This block is the body of a guided air cylinder at up to 10 bar; 3,000 are needed a year. Lengths run from its front face, and widths from the stroke axis. A 12 mm piston's seal works from 17.9 to 101 mm; caps with 14 mm seats and their 16 mm internal retaining rings fill 1.2 to 11.1 mm and 108.9 to 114.8 mm. Two 10 mm guide rods at ±20.5 mm each run in a bush 14 mm outside from 0 to 10 mm and one 12 mm outside from 30 to 40 mm, and the front pair carries 102 N. M5 screws from the machine plate come at ±9.5 mm, 21 and 61 mm back, the first two with 9 mm sleeves, and M4 screws must also pass from below. M5 air fittings go on one side, M5 x 5 mm plugs with sealant shut a spare pair of ports underneath, two sensors for type 8 T-slots go there too, and small drills reach 30 mm.

Three long bores and two T-slots share one direction, so the block is extruded in 6063-T6, sawn and milled. The section is 60 x 28 mm. Below the axis lie 6 mm of bore radius, 3 mm of wall and 5 mm of slot.

The guide holes are extruded at 11 mm and opened to separate 14 and 12 mm bush seats. Between them a 12.6 mm room lets the inner bush pass freely and holds grease.

Each cap seat has a 16 mm mouth, then a 30° cone from 15 to 14 mm, so an O-ring passes the ring groove before it is squeezed. A second cone leads the piston seal into the bore.

Air can't come in level, because a guide bore is in the way. A 2.5 mm passage starts low on the side and climbs at 7°, 28.5 mm deep, with about 0.8 mm of wall at the thinnest places beside guide bore and slot. It ends in the cap seat, clear of the piston seal's path. The honed bore is hard anodised and polished to Ra 0.4.

The part in CadQuery (millimetres):

```python
"""Housing."""

from math import cos, radians, sin, tan
import cadquery as cq

TAP_DRILL = {3: 2.5, 4: 3.3, 5: 4.2}
POINT = tan(radians(31))  # length of a 118 degree drill point over its radius
BREAK = 0.3  # chamfer on mouths and edges
LEAD_ANGLE = 30  # of every lead-in that a seal passes
LEAD = 1 / tan(radians(LEAD_ANGLE))  # its length over its rise
BORE = 12
GUIDE_X = 20.5
LENGTH, WIDTH, HEIGHT, CORNER_R = 116, 60, 28, 1
AXIS_Z = HEIGHT / 2
CHANNEL_W, CHANNEL_DEPTH = 7.5, 0.6
SLOT_X, SLOT_MOUTH, SLOT_W, SLOT_LIP, SLOT_DEPTH, SLOT_R = 5, 5.1, 6.5, 1.6, 5, 0.3  # T-slots for type 8 sensors
GUIDE_HOLE, BUSH_SEAT, BUSH_LEAD = 11, 14, 0.5  # the front bush has a seat and a shoulder of its own
INNER_SEAT, INNER_SEAT_DEPTH, GREASE_ROOM = 12, 40, 12.6  # the inner bush passes clear through the grease room to its seat
CAP_MOUTH, CAP_MOUTH_DEPTH = 16, 3.2  # the O-ring, 14.8 across at most, passes the ring groove untouched
RING_GROOVE = 16.8
RING_GROOVE_W = 1.1
RING_LAND = 1.2
CAP_SEAT, CAP_SEAT_LEAD, FRONT_SEAT_DEPTH, REAR_SEAT_DEPTH = 14, 15, 13, 10.5  # air enters at the seat's inner end, clear of all seals
BORE_LEAD = 13  # mouth of the piston seal's lead-in
MOUNT_X, MOUNT_YS, MOUNT_THREAD, MOUNT_THREAD_DEPTH = 9.5, (21, 61), 5, 10  # the M5 core is also the clearance for an M4 screw from behind
CENTRING, CENTRING_DEPTH = 9, 2.1  # 9 H7, for ZBH-9 centring sleeves
MOUNT_BORE, MOUNT_BORE_DEPTH = 7.5, 9.4  # M4 heads lie deeper in the block than the sensor slots
PORT, PORT_YS, PORT_Z = 5, (11.5, 107), 5  # M5 air ports
PORT_THREAD_DEPTH, PORT_DEPTH = 5, 6.5
PASSAGE, PASSAGE_ANGLE, PASSAGE_Z, PASSAGE_DEPTH = 2.5, 7, 4.4, 28.5  # from the side face, through the port, between guide bore and sensor slot
SPARE_X, SPARE_THREAD_DEPTH, SPARE_DEPTH = -13.5, 6.3, 7.6  # second pair of M5 ports
BUSH_L = 10  # lined with PTFE and greased: 2 kg at full stroke drags about 11 N


def half_section(*points):
    """An outline of (radius, z) points, to be revolved about Z."""
    return cq.Workplane("XZ").polyline(points).close()


def band(inner, outer, start, length):
    """The half section of a ring or a groove."""
    return half_section((inner / 2, start), (outer / 2, start), (outer / 2, start + length), (inner / 2, start + length))


def drilled(d, depth):
    """Half outline of a blind hole that ends in the drill's point."""
    return [(d / 2, depth), (0, depth + POINT * d / 2)]


def tapped_hole(size, thread_depth, drill_depth, flat=False):
    """The room of a chamfered, blind tapped hole along +Z."""
    r, core = size / 2, TAP_DRILL[size]
    floor = [(core / 2, drill_depth), (0, drill_depth)] if flat else drilled(core, drill_depth)
    return half_section((0, 0), (r + 0.2, 0), (r, 0.2), (r, thread_depth), (core / 2, thread_depth), *floor).revolve(360, (0, 0, 0), (0, 1, 0))


def seat(d, depth, lead=BREAK):
    """The room of a flat-bottomed seat with a lead-in, along +Z."""
    return half_section((0, 0), (d / 2 + lead, 0), (d / 2, lead), (d / 2, depth), (0, depth)).revolve(360, (0, 0, 0), (0, 1, 0))


def lead_in(mouth, d, at):
    """Half outline of the cone from a mouth at this depth down to the bore d."""
    return [(mouth / 2, at), (d / 2, at + LEAD * (mouth - d) / 2)]


def cap_seat(depth):
    """The room at one end of the bore: mouth with ring groove, cap seat, and the lead-ins for O-ring and piston seal."""
    into_bore = lead_in(BORE_LEAD, BORE, depth)
    room = half_section(
        (0, 0),
        *lead_in(CAP_MOUTH + 2 * BREAK, CAP_MOUTH, 0),
        (CAP_MOUTH / 2, CAP_MOUTH_DEPTH),
        *lead_in(CAP_SEAT_LEAD, CAP_SEAT, CAP_MOUTH_DEPTH),
        (CAP_SEAT / 2, depth),
        *into_bore,
        (0, into_bore[1][1]),
    ).revolve(360, (0, 0, 0), (0, 1, 0))
    groove = band(BORE, RING_GROOVE, RING_LAND, RING_GROOVE_W).revolve(360, (0, 0, 0), (0, 1, 0))
    return room.union(groove)


GREASE_ROOM_DEPTH = INNER_SEAT_DEPTH - BUSH_L - LEAD * (GREASE_ROOM - INNER_SEAT) / 2


def bush_seats():
    """The stepped room for one guide rod's two bushes."""
    inner = half_section(
        (0, 0),
        (GREASE_ROOM / 2, 0),
        *lead_in(GREASE_ROOM, INNER_SEAT, GREASE_ROOM_DEPTH),
        (INNER_SEAT / 2, INNER_SEAT_DEPTH),
        (0, INNER_SEAT_DEPTH),
    ).revolve(360, (0, 0, 0), (0, 1, 0))
    return seat(BUSH_SEAT, BUSH_L, BUSH_LEAD).union(inner)


def extrusion():
    """The extruded block without its three holes."""
    channel = cq.Workplane("XZ").center(0, HEIGHT).rect(CHANNEL_W, 2 * CHANNEL_DEPTH).extrude(-LENGTH)
    mouths = cq.Workplane("XZ").pushPoints([(-SLOT_X, 0), (SLOT_X, 0)]).rect(SLOT_MOUTH, 2 * SLOT_LIP).extrude(-LENGTH)
    slot_z = (SLOT_LIP + SLOT_DEPTH) / 2
    slots = (
        cq.Workplane("XZ")
        .pushPoints([(-SLOT_X, slot_z), (SLOT_X, slot_z)])
        .rect(SLOT_W, SLOT_DEPTH - SLOT_LIP)
        .extrude(-LENGTH)
    )
    reach = SLOT_X + SLOT_W
    return (
        cq.Workplane("XZ")
        .center(0, AXIS_Z)
        .rect(WIDTH, HEIGHT)
        .extrude(-LENGTH)
        .edges("|Y")
        .fillet(CORNER_R)
        .cut(channel)
        .cut(mouths)
        .cut(slots)
        .edges("|Y")
        .edges(cq.selectors.BoxSelector((-reach, -1, -1), (reach, LENGTH + 1, AXIS_Z)))
        .fillet(SLOT_R)
    )


def facing(room, origin, way):
    """The room, moved to the origin with its Z pointing the given way."""
    return room.val().moved(cq.Location(cq.Plane(origin=origin, normal=way)))


PASSAGE_WAY = (cos(radians(PASSAGE_ANGLE)), 0, sin(radians(PASSAGE_ANGLE)))
PASSAGE_STARTS = [(-WIDTH / 2, y, PASSAGE_Z) for y in PORT_YS]
MOUNT_HOLES = [(x, y) for y in MOUNT_YS for x in (-MOUNT_X, MOUNT_X)]

bore = cq.Workplane("XZ").center(0, AXIS_Z).circle(BORE / 2).extrude(-LENGTH)
guide_holes = (
    cq.Workplane("XZ")
    .pushPoints([(-GUIDE_X, AXIS_Z), (GUIDE_X, AXIS_Z)])
    .circle(GUIDE_HOLE / 2)
    .extrude(-LENGTH)
)
housing = extrusion().cut(bore).cut(guide_holes)

# Seats for the caps and the guide bushes
housing = housing.cut(facing(cap_seat(FRONT_SEAT_DEPTH), (0, 0, AXIS_Z), (0, 1, 0)))
housing = housing.cut(facing(cap_seat(REAR_SEAT_DEPTH), (0, LENGTH, AXIS_Z), (0, -1, 0)))
for x in (-GUIDE_X, GUIDE_X):
    housing = housing.cut(facing(bush_seats(), (x, 0, AXIS_Z), (0, 1, 0)))

# Mounting holes: M5 from the mounting face, M4 clearance from the slotted face
for x, y in MOUNT_HOLES:
    housing = housing.cut(facing(tapped_hole(MOUNT_THREAD, MOUNT_THREAD_DEPTH, HEIGHT), (x, y, HEIGHT), (0, 0, -1)))
for x, y in MOUNT_HOLES[:2]:
    housing = housing.cut(facing(seat(CENTRING, CENTRING_DEPTH), (x, y, HEIGHT), (0, 0, -1)))
housing = housing.cut(cq.Workplane("XY").pushPoints(MOUNT_HOLES).circle(MOUNT_BORE / 2).extrude(MOUNT_BORE_DEPTH))

# Air: side ports, spare ports, and the passages to the two ends of the bore
for y in PORT_YS:
    housing = housing.cut(facing(tapped_hole(PORT, PORT_THREAD_DEPTH, PORT_DEPTH, flat=True), (-WIDTH / 2, y, PORT_Z), (1, 0, 0)))
for y in PORT_YS:
    housing = housing.cut(tapped_hole(PORT, SPARE_THREAD_DEPTH, SPARE_DEPTH, flat=True).translate((SPARE_X, y, 0)))
passage = cq.Workplane("XY").circle(PASSAGE / 2).extrude(PASSAGE_DEPTH)
for start in PASSAGE_STARTS:
    housing = housing.cut(facing(passage, start, PASSAGE_WAY))

result = housing
```
